Cases arrive askew on a roller conveyor, and this guide forms one wall of the lane that straightens them. Positions run along the lane from the midpoint between the guide's two supports. These are level rods of 15.9 mm diameter at 605 to each side, which are welded to the guide's back 68 above the rollers. The wall must be straight from 640 upstream to about 800 downstream, and catch cases that come up to 40 too far out. Cases are 400 high and weigh up to 45 kg. One that slides sideways on the rollers pushes with about 130 N. Cardboard must not catch on it. We build 24 a year.

A flat strip with one bend is both wall and funnel. The straight part runs from 815 downstream to 640 upstream. Then 180 mm of strip turns outward by 15 degrees and opens the lane by 47, enough for a case that is 40 out.

The hardest push comes in the flare. At its tip 130 N acts 209 beyond the rod, or 27 Nm. A strip of 115 x 6.35 sees 35 MPa and gives about 5 mm there, then springs back. Between the rods the same push would bow it by about 9; I accept that, since cases are already straight when they get there.

The strip is laser-cut from mild steel and folded at a radius of 10, so a case slides round the bend. Its edges are broken by 0.3 so that they don't cut the cardboard.

The part in FreeCAD (millimetres):

```python
"""Side guide. +x is upstream; z = 0 is the strip's mid-height, 88 above the rollers and 20 above the rods."""

import math
import FreeCAD as App
import Part
from FreeCAD import Vector

T6 = 6.35
BEND_R = {T6: 10}
EDGE_BREAK = 0.3  # on long cut edges that lie open
SIDE_GUIDE_H = 115
FLARE = 15
GUIDE_RUNS = {"Side guide": (-815, 640, 180)}  # from, to, and the flare's length


def polar(radius, angle):
    return Vector(radius * math.cos(math.radians(angle)), radius * math.sin(math.radians(angle)), 0)


def flared_guide(piece, height):
    """Along x from between its two rods; the cartons slide on y = 0."""
    start, end, flare = GUIDE_RUNS[piece]
    inner = BEND_R[T6]
    outer = inner + T6
    centre = Vector(end - outer * math.tan(math.radians(FLARE / 2)), outer, 0)
    tip = Vector(end, 0, 0) + polar(flare, FLARE)

    def bend(radius):
        return [centre + polar(radius, angle) for angle in (-90, -90 + FLARE / 2, -90 + FLARE)]

    a, b, c = bend(outer)
    d, e, f = bend(inner)
    p1 = Vector(start, 0, 0)
    p2 = tip + polar(T6, FLARE + 90)
    p3 = Vector(start, T6, 0)
    section = Part.Wire([
        Part.LineSegment(p1, a).toShape(),
        Part.Arc(a, b, c).toShape(),
        Part.LineSegment(c, tip).toShape(),
        Part.LineSegment(tip, p2).toShape(),
        Part.LineSegment(p2, f).toShape(),
        Part.Arc(f, e, d).toShape(),
        Part.LineSegment(d, p3).toShape(),
        Part.LineSegment(p3, p1).toShape(),
    ])
    section.translate(Vector(0, 0, -height / 2))
    return Part.Face(section).extrude(Vector(0, 0, height))


def is_across(edge):
    return abs(edge.Length - thickness) < 0.001


blank = flared_guide("Side guide", SIDE_GUIDE_H)
thickness = T6
size = EDGE_BREAK

cut = [f for f in blank.Faces if sum(is_across(e) for e in f.Edges) > 1]
result = blank.makeChamfer(size, [e for f in cut for e in f.Edges if not is_across(e)])
Part.show(result)
```
